- A travelling bridge rolls on four of these, at 20 m/min, with 37 kN on each.
- The rail is flat, 50 mm wide and 30 mm high. The wheel's axis lies 125 mm above its top. The wheels must guide the bridge and let it float 6 mm to either side.
- Two bearings, 60 x 110 x 34 mm, carry it. Their inner rings begin 49 mm either side of the mid-plane.
- The carriage's side plates are 168 mm apart inside. The wheel goes in from above, before the bearings.
- Two of the four are driven with 260 N m by a 40 mm stub with a 12 x 8 mm key. The stub ends 44 mm past the mid-plane and must be free to slide.
- Dusty hall; 24 a year.

Guiding on a 50 mm rail with 6 mm of float each way gives a 62 mm tread between two flanges. The flanges are 290 mm across on a 250 mm tread, so they reach 20 mm down the 30 mm rail.

A separate axle would have to be threaded through the side plates. I turn wheel and journals in one piece instead, 166 mm long, which drops between the plates with 1 mm to spare at each end. The 60 mm journals are ground in line, with a 3 mm relief at each shoulder where the grinding wheel runs out.

Contact pressure on the rail is about 470 MPa. I choose 42CrMo4 and induction harden the tread against wear.

The 40 mm bore and its keyway run right through. All four wheels get them, so any wheel fits any corner. At the keyway's corners about 5.5 mm of wall remains. Bending there is only about 20 MPa, since each bearing's middle is 17 mm from the shoulder.

The model, in build123d:

```python
"""Wheel."""

from collections import namedtuple
from build123d import *

LEAD_IN = 1
Key = namedtuple("Key", "w h shaft hub")
KEY = {30: Key(8, 7, 4, 3.3), 40: Key(12, 8, 5, 3.3), 80: Key(22, 14, 9, 5.4)}  # DIN 6885, by shaft diameter
WHEEL_D, WHEEL_RIM_D, WHEEL_W, WHEEL_GROOVE, WHEEL_FLARE = 250, 290, 92, 62, 3
WHEEL_BORE = 40
WHEEL_L = 166
WHEEL_SHOULDER_D, WHEEL_SEAT, WHEEL_RELIEF = 72, 49, (59.2, 3)
ROLLER_BORE = 60


def half_section(*corners):
    """Half the section of a round piece about Z, from (diameter, z) corners."""
    with BuildSketch(Plane.XZ) as section:
        Polygon(*[(d / 2, z) for d, z in corners], align=None)
    return section.sketch


def keyed_bore(d, play=0):
    """A bore with its DIN 6885 keyway toward +X."""
    with BuildSketch() as section:
        Circle((d + play) / 2)
        Rectangle(d / 2 + KEY[d].hub, KEY[d].w, align=(Align.MIN, Align.CENTER))
    return section.sketch


journal, end, side = ROLLER_BORE + 0.02, WHEEL_L / 2, WHEEL_W / 2  # m6 for the bearings
neck, relief = WHEEL_RELIEF  # the grinding wheel runs out here
half = [(WHEEL_D, WHEEL_GROOVE / 2), (WHEEL_RIM_D, WHEEL_GROOVE / 2 + WHEEL_FLARE), (WHEEL_RIM_D, side - 3), (WHEEL_RIM_D - 6, side), (WHEEL_SHOULDER_D, side),
        (WHEEL_SHOULDER_D, WHEEL_SEAT), (neck, WHEEL_SEAT), (neck, WHEEL_SEAT + relief), (journal, WHEEL_SEAT + relief), (journal, end - LEAD_IN), (journal - 2 * LEAD_IN, end), (WHEEL_BORE + 2 * LEAD_IN, end), (WHEEL_BORE, end - LEAD_IN)]
with BuildPart() as wheel:
    revolve(half_section(*half, *[(d, -z) for d, z in reversed(half)]), Axis.Z)
    extrude(keyed_bore(WHEEL_BORE), end, both=True, mode=Mode.SUBTRACT)

result = wheel.part
```
